Carries a laser welding head on its tilt spindle. Datum: tilt axis; x across, y up, mm.
- Spindle: flat face with a 20 pilot 3 high, six M5 on a 36 circle (first at 0°), 4 mm dowel at 30° on it.
- Head: flat rear face, M5 threads at (±60, −15) and (±60, 25), a hole at (−60, 5) and a level slot at (60, 5) for 4 mm dowels.
- Stop: this part holds a hardened 6 × 20 pin at (0, −52). Its free end meets two fixed pins at ±57° on the same radius. The fixed pins end 5 behind the spindle face; the moving one reaches 11 behind it.
- Home sensor: 8 mm face at (−38, 38), 1 behind the spindle face; it must switch near upright.
- Load: head 4 kg plus 1 kg at its nozzle; 54 N m if the drive runs into the stop.
- Tilt ±45°. 100 a year.

The head's aim depends on how pilot and dowels lie to each other, so the plate is milled and these holes are made in one set-up. 6061-T6 keeps the tilting mass low.

Its main field measures 134 × 80 × 10 mm. The spindle screws sink 6 mm, so the head's rear face lies flat over them, with 4 mm left under their heads.

Only the stop pin has to reach down to 52 mm, so a 24 mm wide tongue carries it. The pins touch at about ±50°, outside the working ±45°. At 54 N m the pin takes 54 / 0.052 = 1,040 N. That acts 12.5 mm from the middle of its 9 mm grip and presses the hole's edge with about 180 MPa. The alloy yields near 276 MPa.

The upper edge at y 40 crosses the sensor's face, so the sensor switches about 3° from upright.

The part in CadQuery (millimetres):

```python
"""Head plate."""

from math import cos, radians, sin
import cadquery as cq

BOTH = (-1, 1)
CLEAR = {3: 3.4, 4: 4.5, 5: 5.5, 6: 6.6, 8: 9}
COUNTERBORE = {3: 6.5, 4: 8, 5: 9.5, 6: 11}
DOWEL_TIGHT = -0.02
DOWEL_SLIP = 0.02
SPINDLE_PCD = 36
SPINDLE_PILOT = 20
STOP_RADIUS = 52
HEAD_PLATE, HEAD_PLATE_T, HEAD_SCREWS = (134, 80), 10, [(a * 60, b) for a in BOTH for b in (-15, 25)]
HEAD_DOWELS = [(s * 60, 5) for s in BOTH]

SPINDLE_DOWEL = (SPINDLE_PCD / 2 * cos(radians(30)), SPINDLE_PCD / 2 * sin(radians(30)))

tongue = (
    cq.Workplane("XY")
    .center(0, -STOP_RADIUS / 2 - 3)
    .rect(24, STOP_RADIUS + 10)
    .extrude(HEAD_PLATE_T)
    .edges("|Z")
    .fillet(8)
)

plate = (
    cq.Workplane("XY")
    .rect(*HEAD_PLATE)
    .extrude(HEAD_PLATE_T)
    .edges("|Z")
    .fillet(5)
    .union(tongue)
)
plate = (
    plate.edges("|Z")
    .edges(cq.selectors.BoxSelector(
        (-13, -HEAD_PLATE[1] / 2 - 1, -1),
        (13, -HEAD_PLATE[1] / 2 + 1, HEAD_PLATE_T + 1),
    ))
    .fillet(7)
)

plate = (
    plate.faces(">Z")
    .workplane(origin=(0, 0, HEAD_PLATE_T))
    .pushPoints([(0, 0)])
    .hole(SPINDLE_PILOT)
    # Screws and dowel of a plate on the spindle.
    .polarArray(SPINDLE_PCD / 2, 0, 360, 6)
    .cboreHole(CLEAR[5], COUNTERBORE[5], HEAD_PLATE_T - 4)
    .pushPoints([SPINDLE_DOWEL])
    .hole(4 + DOWEL_SLIP)
    .pushPoints([(0, -STOP_RADIUS)])
    .hole(6 + DOWEL_TIGHT)
    .pushPoints(HEAD_SCREWS)
    .hole(CLEAR[5])
    .pushPoints(HEAD_DOWELS)
    .hole(4 + DOWEL_TIGHT)
)

result = plate
```
